A sheet guard covers the belt drive on the side of a mower. Long screws hold it, and something must keep its face at the right distance when they are tightened.

- The mower's side wall and the inside of the guard's face are 84 mm apart.
- One M8 screw passes through at each of two places, from the guard's face through a 10.5 mm hole in the wall, into a nut welded behind it.
- Tightened, a screw pulls with about 16 kN.
- The belts run no nearer than 30 mm to the screw's axis.
- The guard comes off for belt changes, and no loose pieces may fall out.
- Vibration and wet grass; 300 a year.

Without a stiff spacer the screw would pull the thin guard in towards the belts. A piece of tube round the screw takes the clamping force straight to the wall.

The tube is 14 × 2.5 mm in S235. Its 9 mm bore passes the M8 screw, and its section of π × 11.5 × 2.5 = 90 mm² carries 16 kN at 177 MPa. With a 1.5 mm wall round the same bore the section would be 49 mm², and 323 MPa is beyond this steel's yield. At the wall the post stands round the 10.5 mm hole, on π/4 × (14² − 10.5²) = 67 mm². That makes a surface pressure of 238 MPa, still under the 260 MPa that even cautious handbooks allow for clamped mild steel.

It is sawn to 84 mm with square ends; any slant would bend the screw. One end is welded to the guard's face, so the post comes away with the guard and can't be lost. At 7 mm radius it stays well clear of the belts.

The model, in CadQuery:

```python
"""Guard post."""

import cadquery as cq

SKIN = 2
BRACKET = 6
HEAD_IN = 530
HEAD_OUT = HEAD_IN + BRACKET
GUARD_X = 622
GUARD_POST = (14, 2.5)
GUARD_DEEP = GUARD_X - SKIN - HEAD_OUT


def make_guard_post():
    return (
        cq.Workplane("XY")
        .circle(GUARD_POST[0] / 2)
        .circle(GUARD_POST[0] / 2 - GUARD_POST[1])
        .extrude(GUARD_DEEP)
    )


result = make_guard_post()
```
